A vacuum gripper has four air ports, and we want to feed seven small cups from them. Channel A has its ports at y = −17.5, channel B at y = 17.5, each at x = ±17.5 from the centre. In one position your plate should join both channels; turned by 90 degrees, it should give each its own cups.

The gripper's base is flat over 80 mm square. The ports' rims, 15 mm across, stand out 1.5 mm. Exhaust blows from a recess in the centre, 15.4 mm at its mouth, and must get to the open air without reaching any cup. Four M6 taps lie on a 72 mm square; the screw heads are 10.5 × 3.6 mm.

The cups are 15 mm wide and should land within 90 mm square. Their G1/8 fittings have 6 mm studs, 14 mm collars and an 8 × 1.5 O-ring in the first 2.4 mm. Larger cups may load the plate with 221 N. 1,500 a year.

Turning by 90 degrees does the switching if the plate has two mirrored chambers, one toward +x and one toward −x. Each then lies under one port of each channel, or, turned, under both ports of one.

It is milled from 6061-T6, 83 mm square and 10 mm thick. The chambers are 4 mm deep, which clears the port rims by 2.5 mm. Six cups stand 31.5 to 34 mm from the centre, the seventh in the middle; all fit in 79 mm.

The exhaust comes out right over the middle cup. So that cup's air runs in a tunnel 2 mm high under a 2 mm roof to the +x chamber. The exhaust crosses above it and leaves between the two seals by channels 6 mm wide and 0.7 mm deep.

Each seal groove is 2 × 1.15 mm and squeezes a 1.5 mm cord by 23%. Where it crosses the tunnel, 0.85 mm of roof is left, and over the middle port 0.8 mm. The corners are 5 mm thick, so the screw heads stay above the cup face.

The model, in CadQuery:

```python
"""Adaptor plate."""

import math
import cadquery as cq

M6 = (6, 1)
G1_8 = (9.73, 0.907)  # ISO 228 G1/8
CLEAR = {M6: 6.5}
GLAND_D = 10.6
GLAND_H = 2.4
GLAND_MOUTH_D, GLAND_LEAD = 11.3, 20  # lead-in of 20 degrees as in ISO 3601-2
GLAND_LEAD_H = (GLAND_MOUTH_D - GLAND_D) / 2 / math.tan(math.radians(GLAND_LEAD))
PLATE_W, PLATE_T, PLATE_R, PLATE_EDGE_R = 83, 10, 5.5, 3
EAR_T, EAR_R = 5, 6.5
SCREW_SQUARE = 72
PORT_FAR, PORT_NEAR = 31.5, 12
FOUR_PORTS = [(0, 0), (PORT_NEAR, PORT_FAR), (PORT_FAR, 0), (PORT_NEAR, -PORT_FAR)]
THREE_PORTS = [(-PORT_NEAR, PORT_FAR), (-PORT_FAR, 0), (-PORT_NEAR, -PORT_FAR)]
CUP_PORTS = FOUR_PORTS + THREE_PORTS
CHAMBER_DEPTH, CHAMBER_INNER, CHAMBER_HALF, CHAMBER_SLANT, CHAMBER_R = 4, 7.4, 28, 31.9, 8
SLANT = 30
HUMP_R, HUMP_X, LOBE_D, NECK_W, PORT_WALL_R = 20, 9.1, 12.7, 5, 6
TUNNEL_D, TUNNEL_H, TUNNEL_PATH = 16, 2, [(18.5, 8), (12.7, 0), (18.5, -8)]  # from the centre port's lobe under the seal to its chamber
CENTRE_PORT_DEPTH, G1_8_DRILL = 9.2, 8.8
SEAL_HALF, SEAL_SLANT, SEAL_R, SEAL_LAND = 38.2, 34, 6.7, 2.2
SEAL_GROOVE_W = 2
SEAL_GROOVE_DEPTH = 1.15
LIGHTENING_SLANT, LIGHTENING_HALF, LIGHTENING_R = 36.1, 39.5, 3
NOTCH_W, NOTCH_DEPTH = 6, 0.7
NOTCH_INNER, NOTCH_R = 5.5, 2.2  # the notches are the ends of two exhaust channels
LINE_W, LINE_DEPTH, LINE_GAP = 0.6, 0.28, 9.5


def square(side):
    """The corners of a centred square."""
    return [(x * side / 2, y * side / 2) for x, y in ((1, 1), (-1, 1), (-1, -1), (1, -1))]


def level(z):
    return cq.Workplane("XY", origin=(0, 0, z))


def slot(z, a, b, width):
    """A slot at height z whose round ends are centred on a and b."""
    dx, dy = b[0] - a[0], b[1] - a[1]
    middle = ((a[0] + b[0]) / 2, (a[1] + b[1]) / 2)
    return level(z).pushPoints([middle]).slot2D(math.hypot(dx, dy) + width, width, math.degrees(math.atan2(dy, dx)))


def on_slant(distance, y):
    """The point at y on a slanted chamber edge that passes the centre at this distance."""
    return (distance - abs(y) * math.sin(math.radians(SLANT))) / math.cos(math.radians(SLANT)), y


def corner_blocks(z, height, radius):
    """The clearance round the four corner screws."""
    return (
        level(z)
        .pushPoints(square(SCREW_SQUARE - 2 * radius + 30))
        .rect(30, 30)
        .extrude(height)
        .edges("|Z")
        .fillet(radius)
    )


def pad():
    """The plate's lower half, with a recess for a screw head in each corner."""
    height = PLATE_T - EAR_T
    return (
        level(0)
        .rect(PLATE_W, PLATE_W)
        .extrude(height)
        .cut(corner_blocks(0, height, EAR_R))
        .edges("|Z")
        .filter(lambda e: max(abs(e.Center().x), abs(e.Center().y)) > PLATE_W / 2 - 0.01)
        .fillet(PLATE_EDGE_R + 0.1)  # the corner-rounding cutter's radius
        .edges("<Z")
        .fillet(PLATE_EDGE_R)
    )


def chambers():
    """Two lobed air chambers, each with three ports; the centre port joins the one toward +x."""
    z = PLATE_T - CHAMBER_DEPTH
    edge = [on_slant(CHAMBER_SLANT, y) for y in (-CHAMBER_HALF, 0, CHAMBER_HALF)]
    lobe = (
        level(z)
        .polyline([(CHAMBER_INNER, -CHAMBER_HALF), *edge, (CHAMBER_INNER, CHAMBER_HALF)])
        .close()
        .extrude(CHAMBER_DEPTH)
        .edges("|Z")
        .filter(lambda e: abs(e.Center().y) > 1)
        .fillet(CHAMBER_R)
        .cut(level(z).pushPoints([(PORT_FAR, 0)]).circle(PORT_WALL_R).extrude(CHAMBER_DEPTH))
        .edges("|Z")
        .edges(">X")
        .fillet(LIGHTENING_R)
    )
    lobe = lobe.union(slot(z, (PORT_FAR - 8, 0), (PORT_FAR, 0), NECK_W).extrude(CHAMBER_DEPTH))
    for side in (1, -1):
        neck = slot(z, (PORT_NEAR + 2, side * (PORT_FAR - 8)), (PORT_NEAR, side * PORT_FAR), NECK_W)
        lobe = lobe.union(neck.extrude(CHAMBER_DEPTH))
    lobe = lobe.cut(level(z).pushPoints([(-HUMP_X, 0)]).circle(HUMP_R).extrude(CHAMBER_DEPTH))
    return lobe.union(lobe.rotate((0, 0, 0), (0, 0, 1), 180))


def tunnel():
    """The centre port's lobe and its neck, undercut so that the gripper's exhaust recess above them stays outside both seals."""
    z = PLATE_T - CHAMBER_DEPTH
    body = level(z).circle(LOBE_D / 2).extrude(TUNNEL_H)
    for a, b in zip(TUNNEL_PATH, TUNNEL_PATH[1:]):
        body = body.union(slot(z, a, b, TUNNEL_D).extrude(TUNNEL_H))
    return body


def lightening():
    """The four pockets between the seal and the corner screws."""
    z = PLATE_T - CHAMBER_DEPTH
    edge = [on_slant(LIGHTENING_SLANT, y) for y in (-PLATE_W / 2, 0, PLATE_W / 2)]
    return (
        level(z)
        .rect(2 * LIGHTENING_HALF, 2 * LIGHTENING_HALF)
        .extrude(CHAMBER_DEPTH)
        .cut(level(z).polyline(edge + [(-x, -y) for x, y in edge]).close().extrude(CHAMBER_DEPTH))
        .cut(corner_blocks(z, CHAMBER_DEPTH, EAR_R + 1))
        .edges("|Z")
        .filter(lambda e: max(abs(e.Center().x), abs(e.Center().y)) > LIGHTENING_HALF - 0.01)
        .fillet(LIGHTENING_R)
    )


def seal_groove(width, depth):
    """A band round the chamber toward +x."""
    z = PLATE_T - depth
    inner = CHAMBER_INNER - SEAL_LAND
    edge = [on_slant(SEAL_SLANT, y) for y in (-SEAL_HALF, 0, SEAL_HALF)]
    middle = (
        level(z)
        .polyline([(inner, -SEAL_HALF), *edge, (inner, SEAL_HALF)])
        .close()
        .extrude(depth)
        .cut(level(z).pushPoints([(-HUMP_X, 0)]).circle(HUMP_R - SEAL_LAND).extrude(depth))
        .edges("|Z")
        .filter(lambda e: e.Center().x > PORT_NEAR or abs(e.Center().x - inner) < 0.01)
        .fillet(SEAL_R)
        .faces("<Z")
        .val()
        .outerWire()
    )
    band = middle.offset2D(width / 2) + middle.offset2D(-width / 2)
    return level(z).newObject(band).toPending().extrude(depth)


def notches():
    """Two channels between the seals lead the exhaust from the gripper's central recess to the plate's edge."""
    length = PLATE_W / 2 - NOTCH_INNER + NOTCH_W / 2
    y = NOTCH_INNER + length / 2
    return (
        level(PLATE_T - NOTCH_DEPTH)
        .pushPoints([(0, y), (0, -y)])
        .rect(NOTCH_W, length)
        .extrude(NOTCH_DEPTH)
        .edges("|Z")
        .fillet(NOTCH_R)
    )


def port_lines():
    """The ends of the engraved lines that show which ports share a chamber."""
    lines = []
    for ports in (FOUR_PORTS, THREE_PORTS):
        for a, b in zip(ports, ports[1:] + ports[:1]):
            a, b = cq.Vector(*a), cq.Vector(*b)
            gap = (b - a).normalized() * LINE_GAP
            lines.append(((a + gap).toTuple(), (b - gap).toTuple()))
    return lines


ears = (
    level(PLATE_T - EAR_T)
    .rect(PLATE_W, PLATE_W)
    .extrude(EAR_T)
    .edges("|Z")
    .fillet(PLATE_R)
    .faces(">Z")
    .workplane()
    .pushPoints(square(SCREW_SQUARE))
    .hole(CLEAR[M6])
)
groove = seal_groove(SEAL_GROOVE_W, SEAL_GROOVE_DEPTH)

plate = (
    pad()
    .union(ears)
    .cut(chambers())
    .cut(lightening())
    .cut(notches())
    .cut(groove)
    .cut(groove.rotate((0, 0, 0), (0, 0, 1), 180))
    .cut(tunnel())
    .cut(level(0).pushPoints(CUP_PORTS[1:]).circle(G1_8[0] / 2).extrude(PLATE_T))  # G1/8 ports
    .cut(level(0).circle(G1_8[0] / 2).extrude(PLATE_T - CHAMBER_DEPTH))
    .cut(level(0).circle(G1_8_DRILL / 2).extrude(CENTRE_PORT_DEPTH))
)

# The seat of a fitting's O-ring, with its lead-in.
gland = (
    cq.Workplane("XZ")
    .polyline([(0, 0), (GLAND_MOUTH_D / 2, 0), (GLAND_D / 2, GLAND_LEAD_H), (GLAND_D / 2, GLAND_H), (0, GLAND_H)])
    .close()
    .revolve(360, (0, 0), (0, 1))
)
for x, y in CUP_PORTS:
    plate = plate.cut(gland.translate((x, y, 0)))

for a, b in port_lines():
    plate = plate.cut(slot(0, a, b, LINE_W).extrude(LINE_DEPTH, taper=45))

result = plate
```
